A servo motor's encoder rides on the motor shaft by its own taper, and its body must be kept from turning while it follows the shaft's run-out and thermal growth. From the bracket face behind the motor, the encoder's two M3 threads lie 6.3 back, at radius 19 above and below the axis; its body is 56 across and its taper shaft 9.25. The bracket has three pairs of M3 threads at radius 36.5, on the level line and 30 degrees either side of it. The body must be adjustable through at least 90 degrees and then locked from behind. 1,500 a year.

The part should be stiff about the axis but give along it and when the encoder tilts, which suits a thin sprung bridge. I cut it by laser from hard 301 stainless strip, 0.3 thick, and form the legs. At this volume a blanking die is not needed.

A ring 48 across, with a 24 bore round the taper, bolts to the encoder. Two legs 29 wide drop 6 to the bracket, which leaves room under the ring for the M3 pan heads. The wide legs resist twist in their own plane but flex when the shaft grows or wobbles. Bends have an inner radius of 1.2, four times the thickness, so the hard strip does not crack.

The feet reach out past the 56 mm body, so a key gets to the screws from behind. Their curved slots give 16 degrees each way. With the threads 30 degrees apart that makes 2 x (30 + 16) = 92 degrees without a gap.

The part in build123d (millimetres):

```python
"""Encoder tether. A ring on two legs: stiff about the axis, but it gives to the shaft's growth and run-out."""

from math import acos, cos, hypot, radians, sin, tan
from build123d import *

CLEARANCE = {3: 3.4, 4: 4.5, 5: 5.5, 6: 6.6, 8: 9}
CLOSE_M3 = 3.2
TETHER_T = 0.3
TETHER_H = 6
TETHER_BEND_R = 1.2
TETHER_D, TETHER_BORE, TETHER_W, TETHER_LEG, TETHER_REACH = 48, 24, 29, 27, 41
FOOT_SCREW_R = 36.5
PHASING = 16
ENCODER_SCREW_R = 19


def polar(radius, angle):
    return radius * cos(radians(angle)), radius * sin(radians(angle))


def ring_of(radius, count, start):
    return [polar(radius, start + k * 360 / count) for k in range(count)]


def rounding(before, corner, after):
    """Start, middle and end of the arc that rounds a corner (x, y, radius)."""
    p = Vector(corner[:2])
    a, b = (Vector(before[:2]) - p).normalized(), (Vector(after[:2]) - p).normalized()
    half, radius = acos(a.dot(b)) / 2, corner[2]
    return p + a * (radius / tan(half)), p + (a + b).normalized() * (radius / sin(half) - radius), p + b * (radius / tan(half))


def outline(corners, plane=Plane.XY):
    """A face through corners (x, y) or, rounded, (x, y, radius)."""
    runs = [rounding(corners[k - 1], c, corners[(k + 1) % len(corners)]) if len(c) > 2 else (Vector(c),) for k, c in enumerate(corners)]
    with BuildSketch(plane) as face:
        with BuildLine():
            for run, following in zip(runs, runs[1:] + runs[:1]):
                if len(run) > 1:
                    ThreePointArc(*run)
                if (run[-1] - following[0]).length > 1e-6:
                    Line(run[-1], following[0])
        make_face()
    return face.sketch


FOOT_SCREWS = ring_of(FOOT_SCREW_R, 2, 0)
ENCODER_SCREWS = ring_of(ENCODER_SCREW_R, 2, 90)


def tether_outline(shift=0):
    """Seen along the axis; shift moves the feet outward by what the legs take in the flat."""
    with BuildSketch() as foot_slot:
        with BuildLine(mode=Mode.PRIVATE) as swing:
            CenterArc((shift, 0), FOOT_SCREW_R, -PHASING, 2 * PHASING)
        SlotArc(swing.edge(), CLEARANCE[3])
    with BuildSketch() as plan:
        Circle(TETHER_D / 2)
        RectangleRounded(2 * (TETHER_REACH + shift), TETHER_W, 4)
        fillet([v for v in plan.vertices() if abs(hypot(v.X, v.Y) - TETHER_D / 2) < 0.01 and abs(v.Y) > 1], 4)
        Circle(TETHER_BORE / 2, mode=Mode.SUBTRACT)
        with Locations(*ENCODER_SCREWS):
            Circle(CLOSE_M3 / 2, mode=Mode.SUBTRACT)
        with PolarLocations(0, len(FOOT_SCREWS)):
            add(foot_slot.sketch, mode=Mode.SUBTRACT)
    return plan.sketch


inner, outer, end = TETHER_BEND_R, TETHER_BEND_R + TETHER_T, TETHER_REACH + 1
side = [(TETHER_LEG + TETHER_T, TETHER_H + TETHER_T, outer), (TETHER_LEG + TETHER_T, TETHER_T, inner), (end, TETHER_T), (end, 0), (TETHER_LEG, 0, outer), (TETHER_LEG, TETHER_H, inner)]
with BuildPart() as tether:
    extrude(outline(side + [(-c[0], *c[1:]) for c in side[::-1]], Plane.XZ), TETHER_D, both=True)
    extrude(tether_outline(), 2 * TETHER_H, both=True, mode=Mode.INTERSECT)

result = tether.part
```
